Behind the filling opening, a pellet hopper needs a fixed cover that keeps it airtight, so that no draught can pull fire into the fuel. The hopper's side panels are 444 mm apart; a sponge seal about 10 mm wide presses down across the full width on a level plane, and from the seal's front edge the hopper's rear wall stands 219 mm back with its top 32 mm below that plane. An outer housing passes 16 mm above the plane near the seal and 20 mm below it at the rear wall; the tips of its screws, 15 mm ahead of that wall, reach 25 mm below the plane. It bears no fuel, only the seal's squeeze, and 2,000 a year are needed.

Two surfaces are wanted: a level one for the seal and a sloping one that stays under the housing. One sheet with a single shallow bend gives both, laser-cut from 1.21 mm DC01, welded to the hopper and painted with it.

The level lip is 22 mm deep. It begins 4 mm ahead of the seal and runs 9 mm behind it, so the seal stays off the bend even if the top sits a little out of place. From there the sheet falls 31 mm over 201 mm and meets the rear wall's top edge. That keeps it about 11 mm below the housing at the back, and just under 4 mm below the tips of the housing's screws.

At 444 mm it just fills the space between the sides, and every edge but the front one can be welded shut. The front edge is free, so how far the lip bows under the seal's squeeze is to be tested.

The model, in FreeCAD:

```python
"""Hopper roof, placed as in the stove: x = 0 is the middle, y runs to the rear and z up.
The seal presses on the plane z = 740, and the seal's front edge is at y = 209.5."""

from math import atan2, cos, sin, tan

import FreeCAD as App
import Part
from FreeCAD import Vector

G18 = 1.21
TOP_Z = 813
TOP_BACK = 218
TOP_STEPS = [(749, 0, 218), (760, 1, 217.8), (765, 21, 217.7), (771, 22, 217.5), (782, 38, 217.3), (782, 61, 197), (810, 69, 190),
             (TOP_Z, 72, 187)]  # steps of the stove's cast top: height, inset, back edge
LAND_Z = 796
REAR_Y = 430
HOPPER_X = 222
HOPPER_FRONT = -140
HOPPER_TAIL = 709
RAMP_Y, RIM_SEAL, RIM_SQUEEZE = (155, 209), (10, 12), 3


def rim(drop, front, back):
    """The line of the hopper's rim in y and z, by its drop under the face of the stove's cast top that holds the seal."""
    shift = drop * tan(atan2(LAND_Z - TOP_STEPS[0][0], RAMP_Y[1] - RAMP_Y[0]) / 2)
    high, low = LAND_Z - drop, TOP_STEPS[0][0] - drop
    return [(front, high), (RAMP_Y[0] - shift, high), (RAMP_Y[1] - shift, low), (back, low)]


def nearest_edge(shape, point):
    """The edge whose middle is nearest to the point."""
    return min(shape.Edges, key=lambda edge: edge.CenterOfMass.distanceToPoint(point))


HOPPER_BACK = REAR_Y - G18
RIM_DROP = RIM_SEAL[1] - RIM_SQUEEZE
ROOF = [*rim(RIM_DROP, HOPPER_FRONT, TOP_BACK + 10)[2:], (HOPPER_BACK, HOPPER_TAIL)]

(front_y, front_z), (bend_y, bend_z), (back_y, back_z) = ROOF
slope = atan2(bend_z - back_z, back_y - bend_y)
inner_bend = (bend_y - G18 * tan(slope / 2), bend_z - G18)

# The sheet lies under the line of the roof
profile = [
    *ROOF,
    (back_y - G18 * sin(slope), back_z - G18 * cos(slope)),
    inner_bend,
    (front_y, front_z - G18),
]
points = [Vector(-HOPPER_X, y, z) for y, z in profile]
roof = Part.Face(Part.makePolygon(points + points[:1])).extrude(Vector(2 * HOPPER_X, 0, 0))

# Bend, with an inner radius of one sheet thickness
roof = roof.makeFillet(2 * G18, [nearest_edge(roof, Vector(0, bend_y, bend_z))])
roof = roof.makeFillet(G18, [nearest_edge(roof, Vector(0, *inner_bend))])

result = roof
Part.show(result)
```
